- Guides six cutting modules round an oval loop. Two face each other, 328 mm apart, one low and one high.
- Datum: front turning centre; the rear one is 1,600 mm behind it.
- Guide rollers, 26 mm across, run 61 mm from the centre line and reach 10.6 mm below the running face. Load rollers run on that face from 93 mm outward.
- In the bends the carriers' back plates come in to 102.6 mm.
- Shaft bearings 42 x 12 mm sit at 330 to 905 mm, pitch 115. Square 60 mm posts with M16 tie rods stand at 165 and 1,390. Axles of 30 mm pass at -2 and 1,598, and a 20 mm cable hole at 1,150.
- Load: 900 N upward on a load roller, with 1 kN sideways on a guide pair.
- Wet sand falls in. 40 a year.

Everything that must line up gets cut from one face in one clamping: groove, bearing seats and post pockets. That suits 20 mm aluminium plate, which is laser cut to outline and then routed. Hard anodising gives the steel rollers a surface that resists sand. The bearing seats are masked for it: a layer 0.05 mm thick grows by half of that on each wall, which would narrow them by 0.05 mm, twice the width of their P7 tolerance, and overpress the bearings. Masked, they stay bare aluminium and keep the size they are cut to.

The groove is 26.3 mm wide, so a roller has 0.3 mm of play and touches one wall at a time. At 15 mm deep it leaves 4.4 mm under the rollers for sand and 5 mm of plate. Eight 20 mm holes in its floor let the sand out.

The outer radius is 101 mm. This clears the back plates by 1.6 mm in the bends and leaves 7 to 8 mm of running face under the load rollers on the straights. The post pockets are 3 mm deep and locate the posts; 17.7 mm of metal stays between them and the groove. Turned over, the same part serves as the upper rail.

The model, in build123d:

```python
"""Loop rail. The guide rollers run in its groove and the load roller on its outer land. The shafts' bearings and the posts are seated in the same face, at z = 0."""

from build123d import *

Z = Vector(0, 0, 1)
SIDES = {1: "left", -1: "right"}
BASED = (Align.CENTER, Align.CENTER, Align.MIN)
CLEARANCE = {3: 3.4, 4: 4.5, 4.2: 4.8, 5: 5.5, 6: 6.6, 8: 9, 10: 11, 12: 13.5, 16: 17.5, 20: 22}
Y_LOOP = (1050, 2650)
LOOP_SPAN, MODULES = Y_LOOP[1] - Y_LOOP[0], 6
RAIL_R = 101
RAIL_T = 20
GROOVE_R = 61
GROOVE_DEPTH = 15
GUIDE_D = 26
GUIDE_PLAY = 0.3
DRAIN_D, Y_DRAINS = 20, (1215, 2150, 2300, 2450)  # sand falls out of the groove, away from the pulleys
LOOP_POST = (60, 60, 3)
Y_LOOP_POSTS = (1215, 2440)
POST_POCKET = 3
IDLER_AXLE_D = 30
IDLER_THROW = 2
SHAFT_PITCH = 115
Y_SHAFTS = [1380 + SHAFT_PITCH * k for k in range(MODULES)]
SHAFT_BEARING = (42, 12)
SHAFT_BEARING_SEAT = SHAFT_BEARING[0] - 0.05  # a press fit, as the rail is aluminium; drawn just under P7, so cut it to P7: 41.958 to 41.983, and mask it for the hard anodising


def pointing(origin, z):
    return Plane(origin, z_dir=z).location


def corners(x0, x1, y0, y1, radius=0):
    return [(x0, y0, radius), (x1, y0, radius), (x1, y1, radius), (x0, y1, radius)]


def outline(points):
    """A face from corners (x, y) or (x, y, radius)."""
    area = sum(p[0] * q[1] - q[0] * p[1] for p, q in zip(points, [*points[1:], points[0]]))
    with BuildSketch() as face:
        Polygon(*[p[:2] for p in (points if area > 0 else points[::-1])], align=None)
        for p in points:
            if len(p) > 2 and p[2]:
                fillet(face.vertices().sort_by_distance(Vector(p[:2]))[0], p[2])
    return face.sketch


def rod(d, start, way, length, mode=Mode.ADD):
    with Locations(pointing(start, way)):
        Cylinder(d / 2, length, align=BASED, mode=mode)


def sheet(points, thickness, plane=Plane.XY, mode=Mode.ADD):
    extrude(plane * outline(points), thickness, dir=plane.z_dir, mode=mode)


def oval(radius, mode=Mode.ADD):
    with Locations((0, LOOP_SPAN / 2)):
        SlotCenterToCenter(LOOP_SPAN, 2 * radius, rotation=90, mode=mode)


POST_HOLES = [(y, CLEARANCE[16]) for y in Y_LOOP_POSTS]
FEED_HOLE = (2200, 20)
RAIL_BORES = [*POST_HOLES, FEED_HOLE] + [(y, SHAFT_BEARING[0] - 6) for y in Y_SHAFTS] + [(y - IDLER_THROW, IDLER_AXLE_D + 0.1) for y in Y_LOOP]


def loop_rail_blank():
    with BuildPart() as blank:
        with BuildSketch():
            oval(RAIL_R)
            with Locations(*[(v * GROOVE_R, y - Y_LOOP[0]) for y in Y_DRAINS for v in SIDES]):
                Circle(DRAIN_D / 2, mode=Mode.SUBTRACT)
        extrude(amount=-RAIL_T)
        for y, d in RAIL_BORES:
            rod(d, (0, y - Y_LOOP[0], 0), -Z, RAIL_T, Mode.SUBTRACT)
    return blank.part


def post_pocket(y):
    half = LOOP_POST[0] / 2 + 0.1
    return corners(-half, half, y - Y_LOOP[0] - half, y - Y_LOOP[0] + half, 2 * LOOP_POST[2])


with BuildPart() as rail:
    add(loop_rail_blank())
    with BuildSketch():
        oval(GROOVE_R + (GUIDE_D + GUIDE_PLAY) / 2)
        oval(GROOVE_R - (GUIDE_D + GUIDE_PLAY) / 2, Mode.SUBTRACT)
    extrude(amount=-GROOVE_DEPTH, mode=Mode.SUBTRACT)
    for y in Y_LOOP_POSTS:
        sheet(post_pocket(y), POST_POCKET, Plane.XY.offset(-POST_POCKET), Mode.SUBTRACT)
    for y in Y_SHAFTS:
        rod(SHAFT_BEARING_SEAT, (0, y - Y_LOOP[0], 0), -Z, SHAFT_BEARING[1], Mode.SUBTRACT)

result = rail.part
```
